A cylinder rod pushes each end of our shear's blade beam through a spherical bearing. As the beam tilts, the bearing has to float 2 mm either way, lengthwise, in the rod's yoke. Please design the block that carries it there. Measure from the bearing's centre. The yoke, centred there, is 59.5 mm thick, with a window 139 mm long, 135 mm high and 11 mm in its corner radii. The bearing's outer ring is 105 mm across and 40 mm wide; its ball must tilt freely. It goes in from the rear, and a cover with a 104.8 mm spigot is then screwed to your block. Together they must stay in the window without gripping the yoke. The beam's cheeks come within 38 mm in front and 39 mm behind. The yoke presses down with 409 kN while the block slides. Greased weekly; 120 a year.

Sliding under full load is the hard part. The upper face touches the yoke over 110.9 × 59.5 mm, less a grease groove, so 409 kN makes 66 MPa. Hence 42CrMo4, milled from a block and nitrided, so that it does not gall. The body is 134.9 mm square: 0.1 mm of play in height and just over 2 mm of float each way. Its corners have a radius of 12 mm against the window's 11, so the flats bear and not the corners. At 59.6 mm it is 0.1 mm thicker than the yoke, and the cover therefore tightens on the die and leaves the yoke free. In front, a rim 6 mm thick overlaps the window by 5 mm, still by about 3 at the end of the float, and stays inside the cheek's 38 mm. The bearing's seat ends in a 5 mm shoulder round a 95 mm opening. Four M6 threads for the cover use the corners.

The rim and the cover shut in the loaded upper face, so its weekly grease has to come through the bearing. Without the groove the face would run dry at 62 MPa, where even a nitrided one can gall. A 3 mm hole therefore leads from the middle of the bearing's seat up through the 15 mm wall, into a groove 4 mm wide, 1.5 mm deep and 90 mm long in the upper face. Grease it while the beam hangs at rest: the 0.1 mm of play then lies above the die, and the grease can spread from the groove over the face. The bearing's outer ring must have a grease groove and holes to feed it, as a GE70ES has.

The model, in FreeCAD:

```python
"""Yoke die, drawn lying on its front rim.

The origin is the bearing's centre. The model's z points to the machine's rear, its y upward, and x runs lengthwise.
"""

import FreeCAD as App
import Part
from FreeCAD import Vector

Z = Vector(0, 0, 1)
SIDES = (-1, 1)  # the two ways along an axis


def corners(a, b):
    """The four places at plus and minus a and b from the centre."""
    return [(i * a, j * b) for i in SIDES for j in SIDES]


YOKE_T = 59.5
DIE_W = 135
DIE_FLOAT = 2
DIE_RIM = 145
DIE_RIM_T = 6
DIE_SCREWS, DIE_CORNER, DIE_TAP = corners(55, 55), 12, 17
EYE_OUTER = 105
EYE_OUTER_W = 40
EYE_CLEAR = EYE_OUTER - 10
GREASE_D, GROOVE = 3, (90, 4, 1.5)  # the grease drilling, and its groove's length, width and depth
PITCH = {3: 0.5, 4: 0.7, 5: 0.8, 6: 1, 8: 1.25, 10: 1.5, 12: 1.75, 16: 2, 20: 2.5}


def block(width, height, radius, start, end):
    """A centred block from start to end in z, with its upright edges rounded."""
    box = Part.makeBox(width, height, end - start, Vector(-width / 2, -height / 2, start))
    upright = [e for e in box.Edges if e.BoundBox.ZLength > (end - start) / 2]
    return box.makeFillet(radius, upright)


def drill(shape, places, diameter, depth):
    """Drills straight down from each place."""
    for at in places:
        shape = shape.cut(Part.makeCylinder(diameter / 2, depth, at, -Z))
    return shape


def tap(shape, places, size, depth):
    """Blind tapped holes, plain at the thread's diameter; the core hole runs three pitches on."""
    shape = drill(shape, places, size, depth)
    return drill(shape, places, round(size - PITCH[size] + 0.01, 1), depth + 3 * PITCH[size])


def on_plane(z, places):
    return [Vector(x, y, z) for x, y in places]


DIE_HALF = YOKE_T / 2 + 0.05

body = block(DIE_W - 0.1, DIE_W - 0.1, DIE_CORNER, -DIE_HALF, DIE_HALF)
flange = block(DIE_RIM + 2 * DIE_FLOAT, DIE_RIM, DIE_CORNER, -DIE_HALF - DIE_RIM_T, -DIE_HALF)
die = body.fuse(flange).removeSplitter()
die = drill(die, [Vector(0, 0, DIE_HALF)], EYE_OUTER, DIE_HALF + EYE_OUTER_W / 2)
die = drill(die, [Vector(0, 0, 0)], EYE_CLEAR, YOKE_T)
die = tap(die, on_plane(DIE_HALF, DIE_SCREWS), 6, DIE_TAP)

# Grease passes from the bearing's seat to the loaded upper face; drilling and groove are drawn along z, then turned to y
length, width, depth = GROOVE
top = (DIE_W - 0.1) / 2
grease = block(length, width, GREASE_D / 2, top - depth, top + depth).fuse(Part.makeCylinder(GREASE_D / 2, top))
grease.rotate(Vector(0, 0, 0), Vector(1, 0, 0), -90)
die = die.cut(grease)

result = die
Part.show(result)
```
